- Job: removable liner that keeps plasma off the wall of a 200 mm wafer etch chamber.
- Datum: chamber axis and rim plane; mm; angles counter-clockwise from below, wafer slit at 90°.
- Chamber: bore 362; rim O-ring on 371.5 mean; eight M8 on circle 390 from 22.5°; pin 6 on 408 at −58°; dowel 8 on 390 at 118°.
- Slit 222 × 32, round ends, 75 down; window opposite, 30 clear.
- Cover 210 of wall, reach 260 at most; 290 clear inside, 270 at the lid.
- Flat lid, at most 12.5 above the rim; 11 kN air load. The liner retains its O-ring (AS568-279) and 2.4 spiral RF gasket.
- Lid clamps on the diagonals, 74 wide, from radius 193; side walls 400 apart.
- Heat 200 W, wall rise at most 15 K; RF returns to lid and rim; fluorocarbons, oxygen; 20 to 80 °C.
- 14 kg at most; 300 a year.

The liner must seal twice, conduct heat and RF, and clear the clamps, so I make sleeve and flange in one piece. It is 6061-T6, turned from a rolled ring, milled and hard anodised.

A 16 mm wall keeps the heat rise near 13 K; 8 mm would exceed 15 K. The sleeve is 359.88 as turned, with about 1 mm of gap all round, and covers 233 mm.

The 11 mm flange is 380 across flats, notched 81 wide on the diagonals. Counterbores sink low M8 heads under the lid. A fine-turned land meets the rim O-ring, and a relief beside it lets the oxide end clear of the rim.

On the lid face a dovetail 2.65 deep holds the O-ring at 24% squeeze, with a 1.8 deep gasket groove outside it. The gasket groove, the land and the flange's tips are masked from the oxide, which would insulate the RF returns. The pin hole is loose at 8 mm. The dowel's slot is radial, so the hot liner can grow 0.27 mm.

A 4 mm hole in the flange edge locates the liner on the anodising rack. A plug pressed in afterwards shuts it for good.

The part in build123d (millimetres):

```python
"""Liner, standing on its lid face (z = 0). The chamber's rim plane is z = 11, and z runs down into the chamber."""

from math import cos, radians, sin, tan
from build123d import *

SLEEVE_D = 360  # h9 over the oxide
COAT_ROOM = 0.12  # off the sleeve and onto the slot, for oxide that grows 0.025 a side
WALL = 16
HEIGHT = 244
ROOT_R = 1
RIM_CHAMFER = 1
LIP_D = 300  # the flange runs on inward as a lip
LIP_ROOT_R = 2
BREAK = 0.5  # the oxide cracks on sharp edges
HOLE_BREAK = 0.25
FLANGE_W = 380
FLANGE_T = 11
ACROSS_TIPS = 430
ACROSS_NOTCHES = 380
NOTCH_W = 81
NOTCH_R = 6
TIP_R = 10
NOSE_R = 1.5
LAND_D = 371.5  # mean
LAND_W = 5.5
RELIEF_DEPTH = 0.3  # the oxide ends in the relief, clear of the rim
RUN_OUT_W = 0.5
SEAL_D = 335
SEAL_MOUTH = 2.9  # before its edges are rounded
SEAL_DEPTH = 2.65  # the lid face's oxide adds 0.025
SEAL_FLANK = 30
SEAL_EDGE_R = 0.25
GROOVE_R = 0.4
VENT_W = 4
VENT_DEPTH = 0.3
PICK_L = 10
PICK_DEPTH = 2.4  # leaves the sealing floor as turned
PICK_END = (SEAL_D - SEAL_MOUTH + VENT_W) / 2
GASKET_D = 356
GASKET_W = 3.2
GASKET_DEPTH = 1.8
BOLT_CIRCLE = 390
BOLT_COUNT = 8
BOLT_START = 180 / BOLT_COUNT
BOLT_D = 9
CBORE_D, CBORE_DEPTH = 15, 5.5  # low heads (DIN 7984) lie under the lid
PIN_D = 8
PIN_CIRCLE = 408
PIN_ANGLE = -58
PIN_AT = (PIN_CIRCLE / 2 * cos(radians(PIN_ANGLE)), PIN_CIRCLE / 2 * sin(radians(PIN_ANGLE)))
KEY_W, KEY_L = 8.2, 10
KEY_ANGLE = 118
KEY_PLACE = Rot(0, 0, KEY_ANGLE) * Pos(BOLT_CIRCLE / 2, 0)
WAFER_Z = 86
PORT_D = 33
SLOT_W, SLOT_H = 222 + COAT_ROOM, 32 + COAT_ROOM  # in line with the chamber's slit
BLEND_R = 1  # their edges toward the plasma
RACK_D = 4
RACK_Z = FLANGE_T / 2
PLUG_L = 6  # the rack hole's plug lies flush when it meets the hole's floor
PILOT_D, PILOT_L = 3.8, 0.5  # the hole's end, past the reamer
SLEEVE_R = (SLEEVE_D - COAT_ROOM) / 2
BORE_R = SLEEVE_D / 2 - WALL
TURNED_D = 444  # the flange before its outline is milled


def corners(sketch, *places):
    """The sketch's vertices at these places."""
    return [sketch.vertices().sort_by_distance(place)[0] for place in places]


def turned_section():
    """Half section of sleeve and flange: x is the radius, y the height."""
    mouth, lip, lip_root = (LIP_D / 2, 0), (LIP_D / 2, FLANGE_T), (BORE_R, FLANGE_T)
    rim_in, rim_out, root = (BORE_R, HEIGHT), (SLEEVE_R, HEIGHT), (SLEEVE_R, FLANGE_T - RELIEF_DEPTH)
    relief = [((LAND_D - LAND_W) / 2, FLANGE_T - depth) for depth in (0, RELIEF_DEPTH)]
    with BuildSketch() as section:
        Polygon(mouth, (TURNED_D / 2, 0), (TURNED_D / 2, FLANGE_T), *relief, root, rim_out, rim_in, lip_root, lip, align=None)
        fillet(corners(section, root), ROOT_R)
        fillet(corners(section, lip_root), LIP_ROOT_R)
        chamfer(corners(section, mouth, lip, rim_in, rim_out), RIM_CHAMFER)

        # Run-out groove, gasket groove and O-ring groove
        with Locations(((LAND_D + LAND_W + RUN_OUT_W) / 2, FLANGE_T)):
            Rectangle(RUN_OUT_W, 2 * RELIEF_DEPTH, mode=Mode.SUBTRACT)
        with Locations((GASKET_D / 2, 0)):
            RectangleRounded(GASKET_W, 2 * GASKET_DEPTH, GROOVE_R, mode=Mode.SUBTRACT)
        undercut = SEAL_DEPTH * tan(radians(SEAL_FLANK))
        edges = [((SEAL_D + side * SEAL_MOUTH) / 2, 0) for side in (-1, 1)]
        floor = [((SEAL_D + side * SEAL_MOUTH) / 2 + side * undercut, SEAL_DEPTH) for side in (1, -1)]
        Polygon(*edges, *floor, align=None, mode=Mode.SUBTRACT)
        fillet(corners(section, *floor), GROOVE_R)
        fillet(corners(section, *edges), SEAL_EDGE_R)
    return section.face()


def flange_outline():
    """A square with blunted corners, each notched to clear the lid's hardware."""
    with BuildSketch() as outline:
        Rectangle(FLANGE_W, FLANGE_W)
        Rectangle(ACROSS_TIPS, ACROSS_TIPS, rotation=45, mode=Mode.INTERSECT)
        fillet(outline.vertices(), TIP_R)
        with PolarLocations(ACROSS_TIPS / 2, 4, 45) as notches:
            RectangleRounded(ACROSS_TIPS - ACROSS_NOTCHES, NOTCH_W, NOTCH_R, mode=Mode.SUBTRACT)
        noses = [(notch * Pos(0, side * NOTCH_W / 2)).position for notch in notches.locations for side in (-1, 1)]
        fillet(corners(outline, *noses), NOSE_R)
    return outline.face()


section, outline = turned_section(), flange_outline()
with BuildPart() as liner:
    # Flange plate with the key slot, and a boss for the sleeve, trimmed to the turned form
    extrude(outline, FLANGE_T)
    with BuildSketch(), Locations(KEY_PLACE):
        SlotOverall(KEY_L, KEY_W)
    extrude(amount=FLANGE_T, mode=Mode.SUBTRACT)
    chamfer(liner.edges().filter_by(Plane.XY), BREAK)
    Cylinder(LAND_D / 2, HEIGHT, align=(Align.CENTER, Align.CENTER, Align.MIN))
    revolve(Plane.XZ * section, Axis.Z, mode=Mode.INTERSECT)

    # Screw holes and pin hole, their mouths broken on both faces
    with PolarLocations(BOLT_CIRCLE / 2, BOLT_COUNT, BOLT_START):
        with Locations((0, 0, FLANGE_T)):
            CounterSinkHole(BOLT_D / 2, BOLT_D / 2 + HOLE_BREAK, FLANGE_T, 90)
        with Locations(Rot(180, 0, 0)):
            CounterSinkHole(CBORE_D / 2, CBORE_D / 2 + HOLE_BREAK, CBORE_DEPTH, 90)
    with Locations(Pos(*PIN_AT, FLANGE_T), Pos(*PIN_AT) * Rot(180, 0, 0)):
        CounterSinkHole(PIN_D / 2, PIN_D / 2 + HOLE_BREAK, FLANGE_T, 90)

    # Pick-out notch and vent
    for length, depth in ((PICK_L, PICK_DEPTH), (PICK_END, VENT_DEPTH)):
        with BuildSketch(), Locations((PICK_END - length / 2, 0)):
            SlotOverall(length, VENT_W)
        extrude(amount=depth, mode=Mode.SUBTRACT)

    # Sight port and wafer slot
    with BuildSketch(Plane.XZ), Locations((0, WAFER_Z)):
        Circle(PORT_D / 2)
    extrude(amount=SLEEVE_D, mode=Mode.SUBTRACT)
    with BuildSketch(Plane.XZ), Locations((0, WAFER_Z)):
        SlotOverall(SLOT_W, SLOT_H)
    extrude(amount=-SLEEVE_D, mode=Mode.SUBTRACT)
    bore, skin = liner.faces().sort_by(SortBy.AREA)[-2:]
    chamfer([edge for opening in skin.inner_wires() for edge in opening.edges()], BREAK)
    fillet([edge for opening in bore.inner_wires() for edge in opening.edges()], BLEND_R)

    # Rack hole
    with Locations(Plane.XZ.offset(FLANGE_W / 2) * Pos(0, RACK_Z)):
        CounterBoreHole(PILOT_D / 2, RACK_D / 2, PLUG_L - PILOT_L, PLUG_L)

result = liner.part
```
